Please design the spindle for one head of a glass lathe. It turns a chuck at up to 96 rpm with 0.7 N m.

Positions run along its axis from the chuck-side face of the front bearing, positive toward the chuck:
- Two ball bearings, 25 mm bore and 7 mm wide, lie from −7 to 0 and from −87 to −80.
- Clamped rings of 25 mm bore sit at 0 to 21, −80 to −59 and −108 to −87.
- The chuck's flange has a 20 mm bore from 21 to 49.
- A drive gear has a 20 mm bore from −135 to −108.

Two M6 set screws, 120° apart, hold the flange at 29, and one M5 holds the gear at −114. The chuck weighs 4 kg, centred at 73. Glass adds 10 N at 302, and the forming tool 10 N at 477. Everything must slide on from the ends. We make 40 a year.

Everything slides on from an end, so the spindle is largest in the middle: 25 mm for 129 mm, then 20 mm for 27 mm at each end. The two steps give flange and gear a shoulder to sit against.

The stress is greatest near the chuck-side step. At the step, 40 N × 52 mm, 10 N × 281 mm and 10 N × 456 mm make 9.5 N m. With a 12 mm bore, that end has a section modulus of 684 mm³, so the stress is about 14 MPa. The flange's two flats start 2 mm farther out, where the moment is 9.3 N m. They leave a section modulus of about 600 mm³, so the stress there is about 15.5 MPa.

It is turned from thick C45 tube. The bearing seats and the nose are then ground in one set-up, so the chuck runs true to its bearings. The seats are ground to js6 for a push fit.

Each set screw has a milled flat 12 mm long and 1 mm deep under it: one for the gear, and two for the flange, 120° apart at 29. The screw drives against the flat, and its burr cannot jam the bore when the hub comes off. With one flat for the flange, its second screw would raise a burr on the plain round, where the bore is only 0.02 mm wider than the spindle.

The model, in CadQuery:

```python
"""Spindle, along z from its gear end at z = 0; the chuck-side face of the front bearing is at z = 135.

SPINDLE_TAIL and SPINDLE_NOSE, the two steps, count from the chuck-side face of the head's front plate, 3 behind that bearing face.
"""

import cadquery as cq

PLATE_T = 6
PLATE_GAP = 74
OUTER_PLATE = -PLATE_T - PLATE_GAP  # chuck-side face of the head's rear plate
SPINDLE_BEARING_BORE, SPINDLE_BEARING_WIDTH = 25, 7  # 6805
BEARING_AT = -4  # each bearing's gear-side face, from the chuck-side face of its plate
COLLAR_L = 16
COLLAR_NOSE = 5
SPINDLE_END_D, SPINDLE_END_L, SPINDLE_BORE, SPINDLE_FLAT = 20, 27, 12, 9
SPINDLE_TAIL = OUTER_PLATE + BEARING_AT - COLLAR_NOSE - COLLAR_L
SPINDLE_NOSE = BEARING_AT + SPINDLE_BEARING_WIDTH + COLLAR_NOSE + COLLAR_L
SLIP = 0.02
EDGE = 0.5


def stepped(steps, start=0, edge=EDGE):
    """(radius, z) along steps of (diameter, length), with both ends chamfered; a bore takes a negative edge."""
    points, z = [], start
    for d, length in steps:
        points += [(d / 2, z), (d / 2, z + length)]
        z += length
    (r0, z0), (r1, z1) = points[0], points[-1]
    return [(r0 - edge, z0), (r0, z0 + abs(edge)), *points[1:-1], (r1, z1 - abs(edge)), (r1 - edge, z1)]


def block(x0, x1, y0, y1, z0, z1):
    return cq.Workplane("XY").box(x1 - x0, y1 - y0, z1 - z0, centered=False).translate((x0, y0, z0))


SPINDLE_MIDDLE = SPINDLE_NOSE - SPINDLE_TAIL
SPINDLE_L = SPINDLE_MIDDLE + 2 * SPINDLE_END_L
SPINDLE_OUTSIDE = stepped([(SPINDLE_END_D - SLIP, SPINDLE_END_L), (SPINDLE_BEARING_BORE, SPINDLE_MIDDLE), (SPINDLE_END_D - SLIP, SPINDLE_END_L)])
SPINDLE_OUTSIDE[3:5] = stepped([(SPINDLE_BEARING_BORE, SPINDLE_MIDDLE)], SPINDLE_END_L)
SPINDLE_INSIDE = [(SPINDLE_BORE / 2, 0), (SPINDLE_BORE / 2, SPINDLE_L)]
SPINDLE_FLAT_L = 12
SPINDLE_FLATS = [(SPINDLE_END_L - 8, 0), *[(SPINDLE_L - SPINDLE_END_L + 8, a) for a in (0, 120)]]  # (z, angle) under the gear's set screw and the chuck flange's two

spindle = (
    cq.Workplane("XZ")
    .polyline([*SPINDLE_OUTSIDE, *SPINDLE_INSIDE[::-1]])
    .close()
    .revolve(360, (0, 0, 0), (0, 1, 0))
)
for z, angle in SPINDLE_FLATS:
    flat = block(SPINDLE_FLAT, SPINDLE_END_D, -SPINDLE_END_D, SPINDLE_END_D, z - SPINDLE_FLAT_L / 2, z + SPINDLE_FLAT_L / 2)
    spindle = spindle.cut(flat.rotate((0, 0, 0), (0, 0, 1), angle))

result = spindle
```
